The skin of a tabletop hand exerciser: a narrow drive tower on a low base. Datum: table level below the output shaft; x toward the tower's end face, z up.

- Base plate: x −261.5 to 65.5, y ±185.5, top at z 12.
- Drive: z up to 238. Lifting frame: y ±56.5, up to z 257.
- Necks of 50 mm pass through both tower sides at z 198, fitted afterwards.
- Sockets of 18 mm open at (0, ±189, 21) and (−267, ±166, 21). Their M6 clamp screws stand upright at y ±176, and 30° above level at x −242, in 10 mm bosses that end 16 mm from the socket's axis.
- Handle: M5 screws at x 14, y ±48.
- Connector panel on the end face: 72 × 86 mm, centre z 70, screws on 61 × 74; connectors fill 49 × 68.
- Fixing: screws from below the base plate enter six ABS blocks glued inside the skin's rim; two ABS strips glued behind the end face take the panel's screws.
- Stow a hand control, 160 × 84 × 34, and a 2 mm hex driver. The control is only 62 wide over the 94 mm next to its cord, where a 20 mm strap holds it.
- Wiped daily. 400 a year; no large moulding tool.

One skin without seams is easy to wipe. At 400 a year it is vacuum formed from ABS over a single male tool, and every opening is routed or drilled afterwards. The wall is drawn as 3 mm throughout. Forming stretches the sheet to about 2.6 times its plan area, so a 3 mm average takes sheet about 8 mm thick, and the roof stays thicker than the tower's sides.

Forming needs taper, so the tower leans in by 2.5° and the base by 3°. Most outer edges are rounded to 8 mm. The roof is at z 260, straight above the lifting frame. Behind it the tower slopes down to the base, and the slope holds a pocket 172 mm long, and 89 mm wide at its foot to 94 mm at its head, for the hand control. Two slots in its floor take the strap. A shallow recess stiffens the tall end face, and a 2.6 mm hole there holds the driver's blade.

The neck holes are 52 mm, 1 mm clear all round. The sockets get notches open to the rim, so the skin can be lowered over them. The panel's window is 51 × 72 mm, which leaves a border for its screws.

The part in FreeCAD (millimetres):

```python
"""Shell."""

import math
import FreeCAD as App
import Part
from FreeCAD import Vector

SHAFT_Z = 198
CLEAR = {3: 3.4, 4: 4.5, 5: 5.5, 6: 6.6}
SHEET = 2  # chassis steel
WALL = 3
RIM_Z, DECK_Z, TOP_Z = 7, 34, 260
BASE_HALF, TOWER_HALF = 190, 64
FRONT_X, REAR_X = 70, -266
TOWER_DRAFT, BASE_DRAFT = 2.5, 3
LEDGE_Z, HEEL_Z = 120, 66
CREST = [(62.5, 128, 16), (49, TOP_Z, 14), (-47, TOP_Z, 105), (-176, 172, 330)]
DECK = [(100, DECK_Z), (-97, DECK_Z, 60), (-178, 69, 90), (-300, 30)]
EDGE_R, ROOT_R, FRONT_CORNER_R, REAR_CORNER_R = 8, 12, 28, 18
POCKET_FOOT, POCKET_SLOPE, POCKET_LEN, POCKET_HALF = (-222, 88), 39, 172, 47
POCKET_R, POCKET_EDGE_R = 6, 5
RECESS = [(90, 128), (90, 280), (44.5, 280), (50.4, 135.8)]
RECESS_X, RECESS_HALF, RECESS_LEAN, RECESS_R = 49.5, 41, 30, 4
NECK_HOLE = 52  # 1 clear of the flange's neck all round
NOTCH_W = 20
BOSS_HOLE, STUD_HOLE = 12, 8
WINDOW_W, WINDOW_H, WINDOW_R = 51, 72, 4.5  # behind the connector panel
HANDLE_X, HANDLE_PITCH = 14, 96
DRIVER_AT = (57.3, -37.5, 135)
BLADE_LEN = 60
BLADE_HOLE = 2.6
PANEL_Z = 70
PANEL_SCREWS = (61, 74)
FOOT_H = 10
PLATE_TOP = FOOT_H + SHEET
TUBE_D = 18
TUBE_Z = PLATE_TOP + TUBE_D / 2
SIDE_MOUTH = 189
SIDE_BOSS_AT = 13
END_MOUTH = -267
END_BOSS_AT = 25
END_Y = 166
END_BOSS_RISE = 30
CONTROL_DRAFT = 2
KEEPER_AT = 82
KEEPER_Y = 36
KEEPER_SLOT = (24, 8)


def sin(degrees):
    return math.sin(math.radians(degrees))


def cos(degrees):
    return math.cos(math.radians(degrees))


def tan(degrees):
    return math.tan(math.radians(degrees))


def at(origin, toward, x):
    """A place whose z axis points the given way."""
    x, z = Vector(*x), Vector(*toward)
    return App.Placement(Vector(*origin), App.Rotation(x, z.cross(x), z, "ZXY"))


def front_x(z):
    return FRONT_X - (z - RIM_Z) * tan(TOWER_DRAFT)


def rear_x(z):
    return REAR_X + (z - RIM_Z) * tan(BASE_DRAFT)


SIDES = (-1, 1)
XZ = at((0, 0, 0), (0, -1, 0), (1, 0, 0))
YZ = at((0, 0, 0), (1, 0, 0), (0, 1, 0))
NEAR = at((0, 0, SHAFT_Z), (0, -1, 0), (1, 0, 0))  # on the shaft, z toward -y
FAR = at((0, 0, SHAFT_Z), (0, 1, 0), (-1, 0, 0))
PANEL = at((front_x(PANEL_Z), 0, PANEL_Z), (cos(TOWER_DRAFT), 0, sin(TOWER_DRAFT)), (0, 1, 0))
POCKET = App.Placement(Vector(POCKET_FOOT[0], 0, POCKET_FOOT[1]), App.Rotation(Vector(0, 1, 0), -POCKET_SLOPE))
SIDE_TUBES = [at((0, side * SIDE_MOUTH, TUBE_Z), (0, -side, 0), (0, 0, 1)) for side in SIDES]
END_TUBES = [at((END_MOUTH, side * END_Y, TUBE_Z), (1, 0, 0), (0, side * cos(END_BOSS_RISE), sin(END_BOSS_RISE))) for side in SIDES]
CLAMPS = [tube * at((0, 0, boss), (1, 0, 0), (0, 0, 1)) for tubes, boss in ((END_TUBES, END_BOSS_AT), (SIDE_TUBES, SIDE_BOSS_AT)) for tube in tubes]


def outline(corners, inset=0):
    """A face through (x, y) corners, then inset; a third number rounds its corner."""
    points = [Vector(corner[0], corner[1], 0) for corner in corners]
    following = points[1:] + points[:1]
    ways = [(b - a).normalize() for a, b in zip(points, following)]
    side = math.copysign(1, sum(a.cross(b).z for a, b in zip(points, following)))
    bends = []
    for i, corner in enumerate(corners):
        before, after = ways[i - 1], ways[i]
        turn = before.cross(after).z
        spread = 1 + before.dot(after)
        point = points[i] + Vector(0, 0, 1).cross(before + after) * (side * inset / spread)
        if len(corner) > 2:
            radius = corner[2] - inset * math.copysign(1, turn * side)
            reach = radius * abs(turn) / spread
            middle = point + (after - before).normalize() * (radius / math.sqrt(spread / 2) - radius)
            bends.append((point - before * reach, middle, point + after * reach))
        else:
            bends.append((point,))
    edges = []
    for bend, next_bend in zip(bends, bends[1:] + bends[:1]):
        if len(bend) == 3:
            edges.append(Part.Arc(*bend).toShape())
        edges.append(Part.LineSegment(bend[-1], next_bend[0]).toShape())
    return Part.Face(Part.Wire(edges))


def slot(start, end, width):
    """A slot along x whose round ends are centred on start and end."""
    r = width / 2
    return Part.Face(Part.Wire([
        Part.LineSegment(Vector(start, -r, 0), Vector(end, -r, 0)).toShape(),
        Part.Arc(Vector(end, -r, 0), Vector(end + r, 0, 0), Vector(end, r, 0)).toShape(),
        Part.LineSegment(Vector(end, r, 0), Vector(start, r, 0)).toShape(),
        Part.Arc(Vector(start, r, 0), Vector(start - r, 0, 0), Vector(start, -r, 0)).toShape(),
    ]))


def both_sides(half):
    """The corners of an outline that is symmetric about the x axis."""
    return [(x, -y, *radius) for x, y, *radius in half] + half[::-1]


def prism(profile, place, start, end):
    """A profile extruded from start to end along the z axis of a place."""
    solid = profile.translated(Vector(0, 0, start)).extrude(Vector(0, 0, end - start))
    return solid.transformed(place.toMatrix())


def bore(diameter, place, start, end):
    cylinder = Part.makeCylinder(diameter / 2, end - start, Vector(0, 0, start))
    return cylinder.transformed(place.toMatrix())


def mid(edge):
    """The point halfway along an edge."""
    return edge.valueAt(edge.getParameterByLength(edge.Length / 2))


def way(edge):
    """The direction of an edge at its middle."""
    return edge.tangentAt(edge.getParameterByLength(edge.Length / 2))


def creases(part):
    """The edges above the table at which two faces meet at an angle."""
    found = []
    for edge in part.Edges:
        pair = part.ancestorsOfType(edge, Part.Face)
        if len(pair) != 2 or mid(edge).z <= 0:
            continue
        one, other = [face.normalAt(*face.Surface.parameter(mid(edge))) for face in pair]
        if math.degrees(one.getAngle(other)) > 10:
            found.append(edge)
    return found


def tapering(half, z, draft, low=-30):
    """The corners of an end view that has the given half width at z and narrows upward."""
    return [(side * (half - (height - z) * tan(draft)), height) for side, height in ((1, low), (1, 300), (-1, 300), (-1, low))]


def shell_form(depth):
    """The solid that lies the given depth under the shell's outer skin."""
    low = -20
    side_view = [(front_x(low), low), (front_x(LEDGE_Z), LEDGE_Z, 16), *CREST, (rear_x(HEEL_Z), HEEL_Z, 40), (rear_x(low), low)]
    foot_x, foot_z = POCKET_FOOT
    head_x, head_z = foot_x + POCKET_LEN * cos(POCKET_SLOPE), foot_z + POCKET_LEN * sin(POCKET_SLOPE)
    lip_x, lip_z = foot_x - 60 * sin(POCKET_SLOPE + CONTROL_DRAFT), foot_z + 60 * cos(POCKET_SLOPE + CONTROL_DRAFT)
    pocket_view = [(head_x + (290 - head_z) * tan(4), 290), (head_x, head_z), POCKET_FOOT, (lip_x, lip_z), (lip_x, 290)]
    recess_plan = both_sides([(x, RECESS_HALF + (x - RECESS_X) * tan(RECESS_LEAN)) for x in (30, 120)])
    deck, tower, envelope, base = [outline(view, depth) for view in (
        [(DECK[0][0], low), *DECK, (DECK[-1][0], low)], tapering(TOWER_HALF, SHAFT_Z, TOWER_DRAFT, 0),
        side_view, tapering(BASE_HALF, RIM_Z, BASE_DRAFT))]
    pocket_side, pocket_end, recess_side, recess_top = [outline(view, -depth) for view in (
        pocket_view, tapering(POCKET_HALF, SHAFT_Z, -TOWER_DRAFT / 2), RECESS, recess_plan)]

    form = prism(deck, XZ, -220, 220).fuse(prism(tower, YZ, -290, 90)).removeSplitter()
    form = form.common(prism(base, YZ, -285, 85))
    form = form.makeFillet(ROOT_R + depth, [e for e in creases(form) if 50 < abs(mid(e).y) < 80 and mid(e).z < 80 and abs(way(e).x) > 0.5])
    form = form.common(prism(envelope, XZ, -230, 230))
    for end, radius in ((1, FRONT_CORNER_R), (-1, REAR_CORNER_R)):
        form = form.makeFillet(radius - depth, [e for e in creases(form) if abs(mid(e).y) > 180 and abs(way(e).z) > 0.9 and end * mid(e).x > 0])
    form = form.makeFillet(EDGE_R - depth, creases(form))

    # for the hand control
    pocket = prism(pocket_side, XZ, -70, 70).common(prism(pocket_end, YZ, -300, 0))
    pocket = pocket.makeFillet(POCKET_R + depth, [e for e in pocket.Edges if mid(e).z < 280 and mid(e).x > lip_x + 5])
    form = form.cut(pocket)
    form = form.makeFillet(POCKET_EDGE_R - depth, creases(form))

    # stiffens the tall end; leaning the extrusion back gives its sides their draft
    lean = Vector(-200 * tan(TOWER_DRAFT) / sin(RECESS_LEAN), 0, 200)
    recess = prism(recess_side, XZ, -90, 90).common(recess_top.translated(Vector(0, 0, 100)).extrude(lean))
    recess = recess.makeFillet(RECESS_R + depth, [e for e in recess.Edges if mid(e).z < 275 and mid(e).x < 85])
    form = form.cut(recess)
    return form.makeFillet(RECESS_R - depth, creases(form))


outer, inner = shell_form(0), shell_form(WALL)
shell = outer.common(Part.makeBox(400, 500, 300, Vector(-300, -250, RIM_Z))).cut(inner)

cuts = [bore(NECK_HOLE, place, TOWER_HALF - 10, TOWER_HALF + 10) for place in (NEAR, FAR)]
for tube in SIDE_TUBES + END_TUBES:  # notches over the socket mouths
    notch = at(tube.Base, tube.Rotation.multVec(Vector(0, 0, 1)), (0, 0, -1))
    cuts.append(prism(slot(0, TUBE_Z, NOTCH_W), notch, -10, 10))
for clamp in CLAMPS[:2]:
    cuts.append(bore(STUD_HOLE, clamp, TUBE_D, 2 * TUBE_D))
for clamp in CLAMPS[2:]:
    cuts.append(bore(BOSS_HOLE, clamp, 0, TUBE_D))
for side in SIDES:
    handle = App.Placement(Vector(HANDLE_X, side * HANDLE_PITCH / 2, TOP_Z), App.Rotation())
    cuts.append(bore(CLEAR[5], handle, -2 * WALL, 2 * WALL))
cuts.append(bore(BLADE_HOLE, App.Placement(Vector(*DRIVER_AT), App.Rotation()), -BLADE_LEN, 0))

window = outline([(x * WINDOW_W / 2, y * WINDOW_H / 2, WINDOW_R) for x, y in ((-1, -1), (1, -1), (1, 1), (-1, 1))])
cuts.append(prism(window, PANEL, -2 * WALL, 2 * WALL))
for x in SIDES:
    for y in SIDES:
        screw = PANEL * App.Placement(Vector(x * PANEL_SCREWS[0] / 2, y * PANEL_SCREWS[1] / 2, 0), App.Rotation())
        cuts.append(bore(CLEAR[3], screw, -2 * WALL, 2 * WALL))

for side in SIDES:  # the keeper strap runs under the pocket's floor
    length, width = KEEPER_SLOT
    keeper = POCKET * App.Placement(Vector(KEEPER_AT, side * KEEPER_Y, 0), App.Rotation())
    cuts.append(prism(slot(-(length - width) / 2, (length - width) / 2, width), keeper, -WALL - 1, WALL + 1))

for tool in cuts:
    shell = shell.cut(tool)

result = shell
Part.show(result)
```
